Between a wrist drive's gear and the robot link that it turns sits this part. It also holds the tube that leads the wires through the drive.

Heights count from the gear's output face.
- Gear output: 45 mm diameter; a central recess 23 mm wide and 2 mm deep; eight evenly spaced M3 threads and, midway between two of them, a 3 mm dowel hole on a 34 mm circle, and two more M3 threads there at 90° and 270° from the dowel.
- The gear's input shaft, 18 mm diameter, turns in the middle at 3,000 rpm and ends 1 mm up.
- Link: seat 3 mm up, centring bore 25 mm.
- Tube: 9.98 mm outside, 8.5 mm inside. Its far end runs in a bearing 90 mm below the face.
- In two of the three drives a rubber lip rubs on the outer edge.
- Torque: 14 N m, 28 at peak.
- Before the link is fitted, the part must already stay on the gear.
- 3,000 a year.

Four things must be concentric here: gear, link, tube and seal track. One turned piece gives that. 7075-T6 suits the thin plate and the press fit.

The plate is 3 mm thick and clamped between link and gear by eight M3 screws. At a 17 mm radius, 28 N m is 1.65 kN, about 1.4 kN of clamping per screw at a friction of 0.15. A dowel fixes the angle. Two countersunk screws hold the part until the link is on.

Below, a thin ring of 22.97 mm centres in the gear's recess. It is hollowed to 19.5 mm, up to 1.5 mm above the face, so the spinning shaft has 0.75 mm round it and 0.5 mm over it.

Above, a 24.97 mm boss centres the link. From it rises a 14 mm neck with the tube's press seat, 0.04 mm tight. The tube enters 10 mm, one diameter, which keeps it straight toward its far bearing, and stops on a shoulder. The neck's mouth is chamfered for the wires.

CAD program (OpenSCAD, mm):

```openscad
// Output flange 14. The gear's output face lies at z = 19, and the link is above it.

$fn = 96;

LEAD_IN = 0.5;
SLIP = 0.03;
PRESS = 0.04;

tube_bearing = 10;
tube_bore = 8.5;
pilot_d = 25;
flange_t = 3;

out_z = 19;
out_d = 45;
out_pcd = 34;
out_n = 8;
out_m = 3;
shaft = 18;

face = out_z + flange_t;
tube = tube_bearing - 0.02;
roof = out_z + 1.5;
tube_top = roof + tube_bearing;

CLEAR_M3 = 3.4;
SINK_M3 = 6.7;
eps = 0.5;

// Spots on a bolt circle, astride the x axis.
module circle_of(pcd, count)
    for (k = [0 : count - 1])
        rotate([0, 0, 180 / count + 360 * k / count])
            translate([pcd / 2, 0, 0])
                children();

// A body of revolution about z from its outer and inner [diameter, z], both rising in z.
module turned(outside, inside) {
    n = len(inside);
    reversed = [for (i = [1 : n]) inside[n - i]];
    rotate_extrude()
        polygon([for (p = concat(outside, reversed)) [p[0] / 2, p[1]]]);
}

// A hole down from z = 0, open at both ends.
module drill(d, depth)
    translate([0, 0, -depth - eps])
        cylinder(d = d, h = depth + 2 * eps);

module countersink(d, sink)
    translate([0, 0, (d - sink) / 2])
        cylinder(d1 = d, d2 = sink + 2 * eps, h = (sink - d) / 2 + eps);

// A ring centres in the recess of the gear's output, clear of its input shaft;
// a boss centres the next link, and a neck holds the cable tube.
module output_flange_profile() {
    ring = shaft + 5 - SLIP;
    low = out_z - 1.5;
    relief = shaft + 1.5;
    pilot = pilot_d - SLIP;
    boss = face + 3;
    neck = tube_bearing + 4;
    top = tube_top + 1;
    seat = tube - PRESS;

    turned(
        outside = [
            [ring - 0.6, low], [ring, low + 0.3], [ring, out_z],
            [out_d, out_z], [out_d, face - 0.3], [out_d - 0.6, face],
            [pilot, face], [pilot, boss - LEAD_IN], [pilot - 1, boss],
            [neck, boss], [neck, top]
        ],
        inside = [
            [relief, low], [relief, roof],
            [seat + 0.6, roof], [seat, roof + LEAD_IN], [seat, tube_top],
            [tube_bore, tube_top], [tube_bore, top - LEAD_IN], [tube_bore + 1, top]
        ]
    );
}

module output_flange_holes()
    translate([0, 0, face]) {
        // Screws and dowel of a link on an output.
        circle_of(out_pcd, out_n)
            drill(CLEAR_M3, flange_t);
        translate([out_pcd / 2, 0, 0])
            drill(out_m + SLIP, flange_t);

        // Two countersunk screws hold the output flange, until the links' screws are in.
        circle_of(out_pcd, 2) {
            drill(CLEAR_M3, flange_t);
            countersink(CLEAR_M3, SINK_M3 + 0.2);
        }
    }

difference() {
    output_flange_profile();
    output_flange_holes();
}
```
